Datum: x from the centreline, y rearward from a line 10 mm behind the mast's middle, z from the upper face.
- Carries a waiter robot's mast, body shell and control electronics.
- Stands on M8 pillars at x = ±108, y = -26 and 105.
- Mast foot, y = -59 to 117: M8 at x = ±17, y = -47 and 105. With a full tray the front pair pushes down 500 N and the rear pair pulls up 260 N.
- Body: M5 from above at x = ±180, y = -36 and 56.
- Main board: M3 standoffs at x = 67 and 157, y = -31 and 83.
- Modules, M4 from above: (-138, 0), (-138, 76), (-84, 4), (-84, 72), (38, 106), (94, 106).
- Two battery sockets face rearward: M4 at x = ±27 and ±63, z = -19.
- Cables pass at (±44, 72).
- Shell inside: about x = ±198 at y = 130.
- Dry, indoors; 200 a year.

The hard load is the mast: 500 N near the front edge, midway between pillars 216 mm apart. Each side carries 250 N over 91 mm, about 23 N m.

A flat 4 mm plate would take that but flex, and every bit of flex is magnified at the top of the mast. So I fold a 28 mm flange down along the front and rear edges, 202 mm apart. The mast's foot ends some 9 mm from each flange's inner face, so its load enters beside the stiff edges. The front flange, with the strip of plate next to it, works at about 28 MPa.

The rear flange earns its keep twice, because the battery sockets screw to it and face the person changing the batteries.

The material is 4 mm aluminium, laser-cut, with all holes in the same cut. Body, modules and sockets get holes for clinch nuts, and the board gets holes for pressed standoffs, so those screws go in from one side. At 380 mm wide the deck reaches the body's screws and stays inside the shell.

The part in build123d (millimetres):

```python
"""Top deck."""

from build123d import *

TOP_Z = 298
DECK_T, DECK_FLANGE, DECK_R = 4, 28, 4
TOP_X, TOP_Y = 190, (-72, 130)
PILLAR_X = 108
UPPER_PILLAR_Y = (-26, 105)
FOOT_PITCH = (34, 152)
FOOT_Y = 29
HEM_SCREWS = [(s * 180, y) for s in (1, -1) for y in (-36, 56)]
GROMMET_D = 24
TOP_GROMMETS = [(44, 72), (-44, 72)]
INLET_X = 45
INLET_Z = TOP_Z - 19
INLET_PITCH = 36
CONVERTER_AT = (-138, 38)
CONVERTER_PITCH = 76
VOICE_AT = (-84, 38)
VOICE_PITCH = 68
RADIO_AT = (66, 106)
RADIO_PITCH = 56
BOARD_AT = (112, 26)
BOARD_PITCH = (90, 114)
CLEAR = {3: 3.4, 4: 4.5, 5: 5.5, 6: 6.6, 8: 9}
CLINCH = {4: (5.4, 7.9), 5: (6.4, 8.7)}  # shank, body
STANDOFF_D = {3: 4.2, 4: 7.1}


def folded(points, t, r):
    """The section of a bent sheet that lies to the left of the line through the points; r is the inside radius, or one for each bend."""
    line = [Vector(p) for p in points]
    left = [(b - a).normalized().rotate(Axis.Z, 90) for a, b in zip(line, line[1:])]
    other = [p + m * t for p, m in zip(line, [left[0], *((m + n) / (1 + m.dot(n)) for m, n in zip(left, left[1:])), left[-1]])]
    face = Face(Wire.make_polygon(line + other[::-1]))
    for k, inside in enumerate(r if isinstance(r, list) else [r] * (len(line) - 2), 1):
        turns_left = left[k - 1].cross(left[k]).Z > 0
        for corner, radius in ((line[k], inside + t * turns_left), (other[k], inside + t * (not turns_left))):
            face = face.fillet_2d(radius, [face.vertices().sort_by_distance(corner)[0]])
    return face


def both(points):
    return [(s * x, y) for x, y in points for s in (1, -1)]


def square(at, pitch, along_y=None):
    return [(at[0] + i * pitch / 2, at[1] + j * (along_y or pitch) / 2) for i in (1, -1) for j in (1, -1)]


def pair(at, dx, dy):
    return [(at[0] + s * dx / 2, at[1] + s * dy / 2) for s in (1, -1)]


PILLARS_UP = both([(PILLAR_X, y) for y in UPPER_PILLAR_Y])
MODULE_HOLES = [*pair(CONVERTER_AT, 0, CONVERTER_PITCH), *pair(VOICE_AT, 0, VOICE_PITCH), *pair(RADIO_AT, RADIO_PITCH, 0)]
BOARD_HOLES = square(BOARD_AT, *BOARD_PITCH)
FOOT_HOLES = square((0, FOOT_Y), *FOOT_PITCH)
INLET_HOLES = both(pair((INLET_X, INLET_Z), INLET_PITCH, 0))  # x, z


def channel(start, end):
    """A deck's section: its upper face at 0, and a flange turned down at each end."""
    return folded([(end, -DECK_FLANGE), (end, 0), (start, 0), (start, -DECK_FLANGE)], DECK_T, DECK_R)


with BuildPart() as part:
    with BuildSketch(Plane.YZ):
        add(channel(*TOP_Y))
    extrude(amount=TOP_X, both=True)
    with BuildSketch():
        for d, holes in ((CLEAR[8], PILLARS_UP + FOOT_HOLES), (STANDOFF_D[3], BOARD_HOLES), (CLINCH[4][0], MODULE_HOLES),
                         (CLINCH[5][0], HEM_SCREWS), (GROMMET_D, TOP_GROMMETS)):
            with Locations(*holes):
                Circle(d / 2)
    extrude(amount=-DECK_T, mode=Mode.SUBTRACT)
    with BuildSketch(Plane.XZ.offset(-TOP_Y[1])):
        with Locations(*[(x, z - TOP_Z) for x, z in INLET_HOLES]):
            Circle(CLINCH[4][0] / 2)
    extrude(amount=DECK_T, mode=Mode.SUBTRACT)

result = part.part
```
